A forestry crane's driver changes heads by hand, and this removable pin locks the head to its coupler. It passes through two outer plates, each 12 mm thick and 200 mm apart over their outside faces, and two 12 mm hook plates lying 1 mm inside them; all four holes are reamed to 30 mm. Head and tree weigh about 7 kN; allow 20 kN for jerks, shared by the two hooks. A standard 6 mm linch pin must secure it on one side, and mud and frost are normal. We need 100 a year.

The pin must go in by hand and still carry 20 kN. I turn it to 29.7 mm, so it has 0.3 mm of play in the reamed holes.

Each hook loads it with 10 kN about 13 mm from the outer plate's middle. That is 130 Nm on 2,570 mm³, or 51 MPa. Strength is therefore no issue; 42CrMo4 is there to resist dents and wear from repeated changes. It is blackened after turning.

A head 45 mm across and 8 mm thick stops the pin against one outer plate. The shank is 216 mm long, so 16 mm stands out on the far side. There a 6.2 mm cross hole, 11 mm from the end, takes the linch pin. Its edge lies about 2 mm outside the plate, so the linch pin goes in without forcing, and nearly 8 mm of steel remains beyond it. The chamfered end finds its way through four holes in a row.

CAD program (build123d, mm):

```python
"""Coupler pin."""

import math
from collections import namedtuple
from build123d import *

UP = (Align.CENTER, Align.CENTER, Align.MIN)
CUT = Mode.SUBTRACT
LEAD = 0.8  # lead-in of shafts and bores
COUPLER_T = 12
COUPLER_W = 176
COUPLER_PIN_D = 30
LAND_LEAD, LAND_LEAD_ANGLE, REAM_STOCK = 0.9, 30, 0.3  # on the diameter
COUPLER_PIN_STEPS = [(COUPLER_PIN_D - 0.3, COUPLER_W + 2 * COUPLER_T + 16), (45, 8)], []
LINCH_D = 6
LINCH_AT = 11
Bore = namedtuple("Bore", "at way d depth thread engaged pitch land", defaults=(0, 0, 0, 0))
LINCH_BORE = [Bore((COUPLER_PIN_D / 2, 0, LINCH_AT), (-1, 0, 0), LINCH_D + 0.2, COUPLER_PIN_D + 2)]


def cone(d):
    return d if isinstance(d, tuple) else (d, d)


def contour(steps, lead):
    """(radius, z) along a stepped shaft (lead > 0) or bore (lead < 0); an end that is no cone is chamfered."""
    points, z = [], 0
    for d, length in steps:
        points += [(cone(d)[0] / 2, z), (cone(d)[1] / 2, z + length)]
        z += length
    (first, _), (last, _) = points[0], points[-1]
    start = [(first - lead, 0), (first, abs(lead))] if first == points[1][0] else points[:1]
    end = [(last, z - abs(lead)), (last - lead, z)] if last == points[-2][0] else points[-1:]
    return list(dict.fromkeys([*start, *points[1:-1], *end]))


def lead_of(steps):
    outside, inside = steps
    return 0.4 if inside and min(cone(outside[k][0])[k] - inside[k][0] for k in (0, -1)) < 8 else LEAD


def revolved(steps):
    outside = contour(steps[0], lead_of(steps))
    inside = contour(steps[1], -lead_of(steps)) if steps[1] else [(0, 0), (0, outside[-1][1])]
    with BuildSketch(Plane.XZ) as section:
        Polygon(*outside, *inside[::-1], align=None)
    revolve(section.sketch, Axis.Z)


def drilled(bores):
    for bore in bores:
        with Locations(Plane(bore.at, z_dir=bore.way)):
            Cylinder(bore.d / 2, bore.depth, align=UP, mode=CUT)
            if bore.thread:
                Cylinder(bore.thread / 2, bore.engaged, align=UP, mode=CUT)
            if bore.land:
                Cylinder((bore.d - REAM_STOCK) / 2, bore.depth + 0.5, align=UP, mode=CUT)
                with Locations((0, 0, bore.land)):
                    Cone((bore.d + LAND_LEAD) / 2, bore.d / 2, LAND_LEAD / 2 / math.tan(math.radians(LAND_LEAD_ANGLE)), align=UP, mode=CUT)


steps = COUPLER_PIN_STEPS
bores = LINCH_BORE

with BuildPart() as piece:
    revolved(steps)
    drilled(bores)

result = piece.part
```
